A servo motor's encoder needs a lid that keeps out coolant spray and survives parcel handling. The lid closes the motor's 55 mm square rear face, which has an opening 49 mm wide and 47 mm high and M2.5 threads at (±22.8, ±22.8) from the axis, in bosses 7 mm across that fill the opening's corners, flush with the face. The encoder, 36 mm across, stands 9.3 mm out of that face, and the lid may reach 20 mm behind it. A rubber gasket 2 mm thick seals the joint and must be squeezed by about a quarter, however hard the screws are driven. Make 8000 a year, at low cost.

The squeeze has to be the same on every motor, so metal must stop on metal. A lip 1.1 mm wide and 1.5 mm high runs round the edge and seats on the housing. The 2 mm gasket inside it is then squeezed by 0.5 mm.

I die-cast the cover in A380 to its final size, with every hole cored and drafted, so that it needs no machining. It is 14.5 mm long with a 2 mm back, which leaves 3.2 mm behind the encoder. Four pillars, 7.8 mm across, take the screws and merge with the corner walls, which pass the clamp force to the lip. The heads are sunk 3 mm.

Four tabs reach 1.7 mm into the opening with about 0.2 mm of play at its top and bottom edges. They line the cover up in height while the screws are started.

The model, in CadQuery:

```python
"""Encoder cover."""

import cadquery as cq

FRAME = 55
CAST_R = 0.8  # inside corners of the die castings
FLANGE_T = 9
OUT_DRAFT = 1.5
IN_DRAFT = 3
HOUSING_L = 95
REAR_AT = FLANGE_T + HOUSING_L
REAR_L = 32.5
ROOM_H = 47
ROOM_R = 2
COVER_SCREW = 22.8
BODY_L = 151
LIP_W, LIP_H = 1.1, 1.5  # the cover's lip seats all round, and squeezes the gasket inside it by a quarter
COVER_AT = REAR_AT + REAR_L
COVER_L, COVER_R, COVER_EDGE_R, COVER_DRAFT = BODY_L - COVER_AT, 5.5, 1.2, 1.3
COVER_WALL, COVER_BACK, COVER_PILLAR_D, COVER_HOLE_D, COVER_SINK_D, COVER_SINK = 3.3, 2, 7.8, 3.4, 5.2, 3
TAB_AT, TAB_W, TAB_D, TAB_H, TAB_PLAY, COVER_RIB_W = 13, 2.3, 2.2, 1.7, 0.15, 3


def corners(x, y):
    return [(x, y), (-x, y), (-x, -y), (x, -y)]


COVER_SCREWS = corners(COVER_SCREW, COVER_SCREW)


def cover_room():
    """The cover's hollow, between four pillars and four ribs."""
    inner = FRAME - 2 * COVER_WALL
    base = cq.Workplane("XY", origin=(0, 0, LIP_H))
    pillars = base.pushPoints(COVER_SCREWS).circle(COVER_PILLAR_D / 2).extrude(-1, combine=False)
    ribs = (
        cq.Workplane("XY", origin=(0, 0, LIP_H))
        .pushPoints(corners(TAB_AT, ROOM_H / 2))
        .rect(COVER_RIB_W, 2 * (TAB_D + TAB_PLAY + CAST_R))
        .extrude(-1)
        .edges("|Z")
        .fillet(CAST_R)
    )
    plan = (
        cq.Workplane("XY", origin=(0, 0, LIP_H))
        .rect(inner, inner)
        .extrude(-1)
        .cut(pillars)
        .cut(ribs)
    )
    return (
        plan.faces(">Z")
        .wires()
        .toPending()
        .offset2D(-ROOM_R)
        .offset2D(ROOM_R)
        .extrude(COVER_L - COVER_BACK - LIP_H, combine=False, taper=IN_DRAFT)
        .faces(">Z")
        .edges()
        .fillet(CAST_R)
    )


outline = cq.Sketch().rect(FRAME, FRAME).vertices().fillet(COVER_R).reset()
cover = (
    cq.Workplane("XY")
    .placeSketch(outline)
    .extrude(COVER_L, taper=COVER_DRAFT)
    .faces(">Z")
    .edges()
    .fillet(COVER_EDGE_R)
    .cut(cover_room())
)

# the gasket's seat
seat = (
    cq.Sketch()
    .rect(FRAME - 2 * LIP_W, FRAME - 2 * LIP_W)
    .vertices()
    .fillet(COVER_R - LIP_W)
    .reset()
)
cover = cover.cut(cq.Workplane("XY").placeSketch(seat).extrude(LIP_H, taper=IN_DRAFT))

tabs = (
    cq.Sketch()
    .push(corners(TAB_AT, ROOM_H / 2 - TAB_PLAY - TAB_D / 2))
    .rect(TAB_W, TAB_D)
    .reset()
    .vertices()
    .fillet(CAST_R / 2)
    .reset()
)
cover = cover.union(
    cq.Workplane("XY", origin=(0, 0, LIP_H))
    .placeSketch(tabs)
    .extrude(-LIP_H - TAB_H, taper=IN_DRAFT)
)

sinks = (
    cq.Workplane("XY", origin=(0, 0, COVER_L))
    .pushPoints(COVER_SCREWS)
    .circle(COVER_SINK_D / 2)
    .extrude(-COVER_SINK, taper=IN_DRAFT)
)
holes = (
    cq.Workplane("XY")
    .pushPoints(COVER_SCREWS)
    .circle(COVER_HOLE_D / 2)
    .extrude(COVER_L - COVER_SINK, taper=OUT_DRAFT)
)
result = cover.cut(sinks).cut(holes)
```
